We need 3,000 cutting inserts a year for new grooving bars, plus spares. Each cuts 3.5 mm wide grooves, up to 5 mm deep, in carbon steel at 120 m/min, in bores from 20 mm, under emulsion.

Datum: a point on the pocket's floor; x runs back along the bar, y inward, z up from the floor. The floor falls 10° toward the edge.

- Walls: at x 3.5, and at y 3.25 between x −3.5 and −0.75.
- Recess for an idle edge: x −0.75 to 4.35, y 1.8 to 9.0, corners 1.1 mm, 0.3 mm below the floor.
- Working edge: centred at x −1.94, y −8.7, z 4.4.
- Screw: M3, axis at x 0.14, y 0.14. Its 60° cone is 4.4 mm across at z 3.93, and the head rises 0.5 mm above that. It must end below the insert's top.

The edge takes 600 N down and 250 N inward.

Steel at 120 m/min calls for carbide: pressed, sintered, diamond-ground on seat and flanks, then PVD coated. A sharp carbide edge soon chips in steel, so the cutting edges are honed to a 0.03 mm radius after grinding and before coating. The program draws them sharp and gives the radius as `HONE_R`. The recess has room for a second edge, so a 7 × 6.5 mm block carries tips at opposite corners, 17.4 mm from end to end. Half a turn swaps them.

The floor's tilt takes 10° from the rake and adds 10° to the front relief. An 18° rake face and 5° of relief therefore become 8° and 15° in the cut. Each tip narrows by 2° a side behind and below the edge, so the flanks don't rub.

Five shallow dimples per tip crease the chip, and a straight die can press them. At the rearmost dimple the tip is about 3.0 mm wide and 3.4 mm high. There, with the tilt, 600 N × 4.8 mm gives roughly 500 MPa, well within carbide's bending strength.

The 3.5 mm hole passes the offset screw. The block is 4.6 mm thick, which covers the screw's head by 0.17 mm.

CAD program (CadQuery, mm):

```python
"""Insert. A block with a tip at two opposite corners, so that half a turn swaps them."""

from math import radians, tan
import cadquery as cq

INSERT_L, INSERT_T = 17.4, 4.6
BLOCK_W, BLOCK_L = 7, 6.5
FOOT_CHAMFER = 0.2  # clears the corner between the pocket's floor and walls
EDGE_W, EDGE_H = 3.5, 4.4
CORNER_R = 0.2
HONE_R = 0.03  # on the cutting edges, before coating; they are drawn sharp
BACK_TAPER, FRONT_RELIEF = 2, 5
SIDE_RELIEF = 2
RAKE, RAKE_L = 18, 3.4
RAKE_DIMPLES = ((0.7, 0.6, 0.9), (2.2, 1.1, 1.7))  # from the edge, width, length
DIMPLE_PITCH = 1.7
SLOPE_DIMPLE = (1.5, 1.8)  # width, length
DOT_AT, DOT_D = (2.7, 2.3), 0.5  # tells the two edges apart
MOUTH_D = 5
MOUTH_DEPTH, HOLE_D = 0.5, 3.5  # passes the screw off centre
CONE_ANGLE = 60
TIP_L = (INSERT_L - BLOCK_L) / 2
ROOT_W = EDGE_W - 2 * TIP_L * tan(radians(BACK_TAPER))
ROOT = cq.Vector((ROOT_W - BLOCK_W) / 2, -BLOCK_L / 2, EDGE_H)
EDGE = ROOT - cq.Vector(0, TIP_L, 0)
VALLEY = EDGE + cq.Vector(0, RAKE_L, -RAKE_L * tan(radians(RAKE)))
FLANKS = [cq.Plane(EDGE, normal=(0, -1, -tan(radians(FRONT_RELIEF))))] + [
    cq.Plane(EDGE + cq.Vector(side * EDGE_W / 2, 0, 0),
             normal=(side, tan(radians(BACK_TAPER)), -tan(radians(SIDE_RELIEF))))
    for side in (-1, 1)]


def oval_dimple(width, length):
    """The oval that leaves a dimple of this size in the plane z = 0, a quarter as deep as wide."""
    return (
        cq.Workplane("YZ")
        .moveTo(length * 5 / 8, 0)
        .ellipseArc(length * 5 / 8, width * 5 / 8, 0, 180)
        .close()
        .revolve(360, (0, 0), (1, 0))
        .translate((0, 0, width * 3 / 8))
        .val()
    )


def insert_tip(flanks, dimple):
    """The working tip, from the block's shoulder to the cutting edge."""
    # Rake face, and the slope that curls the chip
    tip = (
        cq.Workplane("YZ", origin=(EDGE.x, 0, 0))
        .polyline([(ROOT.y, 0), (ROOT.y, EDGE_H), (VALLEY.y, VALLEY.z), (EDGE.y, EDGE_H),
                   (-INSERT_L, EDGE_H), (-INSERT_L, 0)])
        .close()
        .extrude(EDGE_W, both=True)
    )

    # Flanks: narrower behind and below the edge
    for flank in flanks:
        tip = tip.cut(cq.Workplane(flank).rect(2 * INSERT_L, 2 * INSERT_L).extrude(2 * INSERT_L))
    tip = tip.faces("<Y").edges("<X or >X").fillet(CORNER_R)

    # Chip-breaker dimples
    rake = cq.Location(EDGE) * cq.Location((0, 0, 0), (1, 0, 0), -RAKE)
    for from_edge, width, length in RAKE_DIMPLES:
        for x in (-DIMPLE_PITCH / 2, DIMPLE_PITCH / 2):
            tip = tip.cut(dimple(width, length).moved(rake * cq.Location((x, from_edge, 0))))
    across = cq.Vector(1, 0, 0)
    slope = cq.Plane((ROOT + VALLEY) * 0.5, across, across.cross(ROOT - VALLEY))
    return tip.cut(dimple(*SLOPE_DIMPLE).moved(cq.Location(slope)))


tip = insert_tip(FLANKS, oval_dimple)
body = (
    cq.Workplane("XY")
    .box(BLOCK_W, BLOCK_L, INSERT_T, centered=(True, True, False))
    .edges("|X and >Z")
    .chamfer(INSERT_T - EDGE_H)
    .edges("|Y and <Z")
    .chamfer(FOOT_CHAMFER)
    .union(tip)
    .union(tip.rotate((0, 0, 0), (0, 0, 1), 180))
)
shoulders = body.edges("|X").edges("<Z").filter(lambda edge: edge.Length() > EDGE_W)
body = shoulders.chamfer(FOOT_CHAMFER)

# Screw hole with its conical seat
body = body.copyWorkplane(cq.Workplane("XY", origin=(0, 0, INSERT_T))).hole(MOUTH_D, MOUTH_DEPTH)
body = (
    body.copyWorkplane(cq.Workplane("XY", origin=(0, 0, INSERT_T - MOUTH_DEPTH)))
    .cskHole(HOLE_D, MOUTH_D, CONE_ANGLE)
)
body = body.cut(oval_dimple(DOT_D, DOT_D).moved(cq.Location((*DOT_AT, INSERT_T))))

result = body
```
